This part closes the rear of a panel meter's barrel and carries everything inside. Measured from the barrel's axis and rear end, the bore is 51.4 mm wide at the end and narrows inward at 1° a side; the whole must pass a 56.5 mm panel hole. Three radial M2 screws enter 5.3 mm from the end, at 90°, 225° and 315°, into square nuts 4 mm across and 1.2 mm thick. A rib about 2.1 mm wide at the bottom of the bore stops 2.5 mm short of the end and must set the angle. The movement seats 12.2 mm inside the end, on two M2 screws at x ±19, y -8.5 mm. Two M4 terminals with 7 mm hexagon heads sit at x ±12, y 4 mm, take 1.2 N·m and must withstand 2 kV to the panel. A resistor 2.5 mm across and 6.3 mm long lies below the left one. Yearly need: 30,000.

The base must insulate, stay rigid and hold threads, so it is pressed in phenolic round two brass M2 inserts.

A 56.2 mm rim covers the barrel's end and passes the panel hole. The skirt inside has 0.3 mm of radial play, but pads at the three screws come within 0.1 mm of the bore and back the case wall there. Lugs behind the pads hold the square nuts in pockets open to the front. The screw holes are drilled blind, which keeps the screws away from live metal.

Two 7 mm pillars carry the movement, and webs join them to the skirt and lower lugs. Hexagon pockets 3 mm deep, in raised bosses, stop the terminals turning. A slot from 2.3 mm wide at the floor to 2.5 mm at the mouth finds the rib. A cradle holds the resistor. Most faces along the press direction have 1° of draft.

The model, in CadQuery:

```python
"""Base. z = 0 is the front face of the meter's flange, 41 mm ahead of the barrel's rear end; z points to the front."""

from math import cos, radians, sin, tan
import cadquery as cq

FLANGE_T = 4.5
FLANGE_EDGE = 0.5
EDGE = 0.2
BARREL_D, BARREL_END = 56.3, -41
DRAFT, BARREL_DRAFT = 1, 0.5
BORE_D = 50  # at the glass
GLASS_Z = 1.3
GLASS_T = 2
INSIDE_Z = GLASS_Z - GLASS_T
CASE_SCREW_Z = -35.7
CLEAR_D = 2.4
SIDE_HOLE = 6.7
CASE_SCREW_ANGLES = (90, 225, 315)
KEY_SLOT = 2.3
BARREL_R = BARREL_D / 2 + (CASE_SCREW_Z + FLANGE_T) * tan(radians(BARREL_DRAFT))  # at the screws
BASE_D, BACK_Z = 56.2, -43
FLOOR_Z, SKIRT_Z, SKIRT_WALL, SKIRT_PLAY, PAD_PLAY = -39, -32, 2.3, 0.3, 0.1
LUG_W, LUG_R, NUT_R = 8, 19, 24  # pockets for DIN 562 M2 square nuts
NUT_AF, NUT_H, POCKET_PLAY = 4, 1.2, 0.3
PILLAR_X, PILLAR_D, INSERT_D, INSERT_L = 19, 7, 3, 6
WEB_D = 4  # between pillar, lug and skirt
STUD_X = 12
STUD_Y = 4
STUD_D = 4
STUD_AF = 7
STUD_HEAD = 5.5
STUD_SEAT = -40.5
STUD_SLOT_DEPTH = 2.2
BOSS_D, BOSS_H = 12, 1.5  # round the studs' heads
WIRE_Z = STUD_SEAT + STUD_HEAD - STUD_SLOT_DEPTH
RESISTOR_D = 2.5
RESISTOR_L = 6.3
LEAD_D = 0.6
RESISTOR_Y = -5
CRADLE_W, CRADLE_L = 5, 11.5
RESISTOR_AT = (-STUD_X, RESISTOR_Y, WIRE_Z + LEAD_D / 2)
PIVOT_Y = -8.5
GLUE = 0.05  # room for cement, on the diameter
POST_END = -27.5
SOCKET_DEPTH = 0.7
REAR_T = 2
REAR_Z = POST_END + SOCKET_DEPTH - REAR_T


def radial(angle, r):
    """A place on a case screw's axis, with z pointing outward."""
    x, y = cos(radians(angle)), sin(radians(angle))
    return cq.Plane(origin=(r * x, r * y, CASE_SCREW_Z), xDir=(0, 0, -1), normal=(x, y, 0))


def level(z):
    """A horizontal workplane at height z."""
    return cq.Workplane("XY", origin=(0, 0, z))


def at_case_screws(tool):
    """Copies of a tool, drawn on +x, at each case screw."""
    copies = [tool.rotate((0, 0, 0), (0, 0, 1), a).val() for a in CASE_SCREW_ANGLES]
    return cq.Workplane(obj=cq.Compound.makeCompound(copies))


def flared(length, width, origin):
    """A rectangular pocket that widens upward by the draft."""
    grow = 2 * skirt_h * slope
    return (
        cq.Workplane("XY", origin=origin)
        .rect(length, width)
        .workplane(offset=skirt_h)
        .rect(length + grow, width + grow)
        .loft(ruled=True)
    )


drilled = True

slope = tan(radians(DRAFT))
skirt_h = SKIRT_Z - FLOOR_Z
mouth = BORE_D / 2 + (INSIDE_Z - BARREL_END) * slope
skirt_r = mouth - SKIRT_PLAY

back_t = BARREL_END - BACK_Z
disc = cq.Solid.makeCone(
    BASE_D / 2, BASE_D / 2 - back_t * slope, back_t, cq.Vector(0, 0, BARREL_END), cq.Vector(0, 0, -1)
)
base = (
    cq.Workplane(obj=disc)
    .faces("<Z").edges().fillet(FLANGE_EDGE)
    .faces(">Z").edges().fillet(EDGE)
)
base = base.union(level(BARREL_END).circle(skirt_r).extrude(SKIRT_Z - BARREL_END, taper=DRAFT))

# pads back the case's wall under its screws
pads = at_case_screws(
    level(BARREL_END).center(mouth, 0).rect(LUG_W, LUG_W).extrude(SKIRT_Z - BARREL_END, taper=DRAFT)
).intersect(level(BARREL_END).circle(mouth - PAD_PLAY).extrude(SKIRT_Z - BARREL_END, taper=DRAFT))
base = base.union(pads)

# the inside, with lugs left standing at the case screws
inside_r = skirt_r - SKIRT_WALL
inside = cq.Workplane(
    obj=cq.Solid.makeCone(
        inside_r, inside_r - skirt_h * slope, skirt_h, cq.Vector(0, 0, SKIRT_Z), cq.Vector(0, 0, -1)
    )
)
lug_foot = LUG_W + 2 * skirt_h * slope
lug = (
    level(FLOOR_Z)
    .center(LUG_R + LUG_W / 2, 0)
    .placeSketch(cq.Sketch().rect(lug_foot, lug_foot).vertices().fillet(1 + skirt_h * slope))
    .extrude(skirt_h, taper=DRAFT)
)
base = base.cut(inside.cut(at_case_screws(lug)))

# slot for the case's rib
base = base.cut(flared(KEY_SLOT, LUG_W, (0, -skirt_r, FLOOR_Z)))

# webs join the pillars solidly to the skirt and the lower lugs
webs = (
    level(FLOOR_Z)
    .pushPoints([(x, PIVOT_Y - PILLAR_D / 2) for x in (-PILLAR_X, PILLAR_X)])
    .circle(WEB_D / 2)
    .extrude(skirt_h)
)
pillars = [(x, PIVOT_Y) for x in (-PILLAR_X, PILLAR_X)]
height = REAR_Z - FLOOR_Z
base = (
    base.union(webs)
    .union(
        level(FLOOR_Z)
        .pushPoints(pillars)
        .circle(PILLAR_D / 2 + height * slope)
        .extrude(height, taper=DRAFT)
    )
    .cut(level(REAR_Z).pushPoints(pillars).circle(INSERT_D / 2).extrude(-INSERT_L))
)

# bosses for the studs, and a cradle for the resistor
studs = [(-STUD_X, STUD_Y), (STUD_X, STUD_Y)]
bosses = (
    cq.Sketch()
    .push(studs)
    .circle(BOSS_D / 2)
    .reset()
    .push([(-STUD_X, STUD_Y - CRADLE_L / 2)])
    .rect(CRADLE_W, CRADLE_L)
    .reset()
    .clean()
)
base = base.union(level(FLOOR_Z).placeSketch(bosses).extrude(BOSS_H, taper=DRAFT))
base = base.cut(
    cq.Workplane("XZ", origin=RESISTOR_AT)
    .circle((RESISTOR_D + GLUE) / 2)
    .extrude(RESISTOR_L / 2, both=True)
)

# nut pockets
nut_pocket = flared(
    NUT_H + POCKET_PLAY,
    NUT_AF + POCKET_PLAY,
    (NUT_R - (NUT_H + POCKET_PLAY) / 2, 0, CASE_SCREW_Z - NUT_AF / 2),
)
base = base.cut(at_case_screws(nut_pocket))

# hexagon pockets key the studs
base = base.cut(
    level(STUD_SEAT)
    .pushPoints(studs)
    .polygon(6, STUD_AF + POCKET_PLAY, circumscribed=True)
    .extrude(FLOOR_Z + BOSS_H - STUD_SEAT)
)
base = base.cut(
    level(STUD_SEAT).pushPoints(studs).circle((STUD_D + POCKET_PLAY) / 2).extrude(BACK_Z - STUD_SEAT)
)

if drilled:
    for a in CASE_SCREW_ANGLES:
        base = base.cut(cq.Workplane(radial(a, BARREL_R)).circle(CLEAR_D / 2).extrude(-SIDE_HOLE))

result = base
```
